This trough is the lower half of a wheeled robot's body and ties its two axle ends together; 150 are needed a year. The datum is the middle of its inner floor, x across and y along. An end plate 10 mm thick, outer face at y = ±182.9, stands on the floor at each end and takes M4 screws from below at x = -70, 0, 70 and y = ±178. It pulls outward there with up to 250 N, and from 53 mm up it widens to 127 mm each side. Two motor drives centred at y = ±123.5 need cooling and take M4 at ±66 by ±38 mm. A battery strap takes M4 at x = ±20, y = ±67. Two shelves lie 81 mm up, with M4 at x = ±113, y = ±85 and ±145. The body's cover passes outside, 130 mm from the middle. Water that gets in must run out.

One sheet can be floor, walls and shelf supports at once, so I laser-cut and bend it from 2 mm 5052, which folds without cracking and carries the drives' heat away. It is 250 mm wide, 5 mm inside the cover on each side. Rims turned 20 mm inward at the top carry the shelves, and 28 mm chamfers run along the floor's edges.

Above 51 mm the walls stop 10.5 mm short of each end, because the end plates are wider than the tub there. The outward pull is 83 N per screw. Each hole leaves 2.6 mm of sheet to the edge, so the shear is 83 / (2 × 2.6 × 2) = 8 MPa.

The strap and shelf holes are 5.4 mm, for clinch nuts, since 2 mm of sheet holds too little M4 thread. Drives and end plates have threads of their own and get 4.5 mm holes. Four 4 mm holes drain the floor. The tub is powder-coated, with the clinch seats masked.

CAD program (OpenSCAD, mm):

```openscad
// Tub. z is measured from the ground, so the middle of the inner floor lies at z = 134.

$fn = 96;
eps = 0.01;

CLEAR = 4.5;       // M4
CLINCH_HOLE = 5.4; // M4
SHEET = 2;
BEND_R = 2;
WHEEL_Y = 230;
ARM_W = 72;
BUSH_FLANGE = 1;
END_PLAY = 0.2;
BOX_L = ARM_W + 2 * BUSH_FLANGE + END_PLAY;
INNER_T = 10;
END_T = 10;
END_Y = WHEEL_Y - BOX_L / 2 - INNER_T;
LIP_Z = 189;
TUB_X = 125;
TUB_Z = 132;
TUB_CHAMFER = 28;
TUB_TOP = 215;
TUB_FLANGE = 20;
TUB_NOTCH_Z = LIP_Z - 4;
TUB_DRAIN = [80, 65];
TUB_DRAIN_D = 4;
EDGE_Y = 178; // the screws in the lower edges of the end plates
TUB_SCREW_X = [-70, 0, 70];
TUB_FLOOR = TUB_Z + SHEET;
TUB_SECTION = [[TUB_X - TUB_CHAMFER, TUB_Z], [TUB_X, TUB_Z + TUB_CHAMFER], [TUB_X, TUB_TOP]];
STRAP_SCREW = [20, 67];
DRIVE_Y = 123.5;
DRIVE_SCREW = [66, 38];
SHELF_Y = 115;
SHELF_SCREW = [113, 30];

function four(p) = [for (s = [1, -1], e = [1, -1]) [s * p.x, e * p.y]];

TUB_HOLES = [for (e = [-1, 1], x = TUB_SCREW_X) [x, e * EDGE_Y]];
DRIVE_HOLES = [for (e = [-1, 1], p = four(DRIVE_SCREW)) [p.x, e * DRIVE_Y + p.y]];
SHELF_HOLES = [for (e = [-1, 1], p = four(SHELF_SCREW)) [p.x, e * SHELF_Y + p.y]];

// The outline of the tub, moved in by the outer bend radius.
module bend_centres() {
    offset(delta = -(BEND_R + SHEET))
        polygon(concat(
            TUB_SECTION,
            [for (i = [len(TUB_SECTION) - 1 : -1 : 0]) [-TUB_SECTION[i].x, TUB_SECTION[i].y]]
        ));
}

// The section of the bent sheet, open between the top flanges.
module folded() {
    difference() {
        offset(r = BEND_R + SHEET) bend_centres();
        offset(r = BEND_R) bend_centres();
        translate([0, TUB_TOP])
            square([2 * (TUB_X - TUB_FLANGE), 3 * SHEET], center = true);
    }
}

// Holes through the sheet whose upper face lies at z.
module drill(points, z, d) {
    for (p = points)
        translate([p.x, p.y, z - SHEET - eps])
            cylinder(d = d, h = SHEET + 2 * eps);
}

module tub() {
    difference() {
        rotate([90, 0, 0])
            linear_extrude(height = 2 * END_Y, center = true)
                folded();

        for (e = [1, -1]) // the wide upper parts of the end plates pass here
            translate([-1.5 * TUB_X, e * END_Y - END_T - 0.5, TUB_NOTCH_Z])
                cube([3 * TUB_X, 2 * END_T + 1, 50]);

        drill(concat(TUB_HOLES, DRIVE_HOLES), TUB_FLOOR, CLEAR);
        drill(four(TUB_DRAIN), TUB_FLOOR, TUB_DRAIN_D);
        drill(four(STRAP_SCREW), TUB_FLOOR, CLINCH_HOLE);
        drill(SHELF_HOLES, TUB_TOP, CLINCH_HOLE);
    }
}

tub();
```
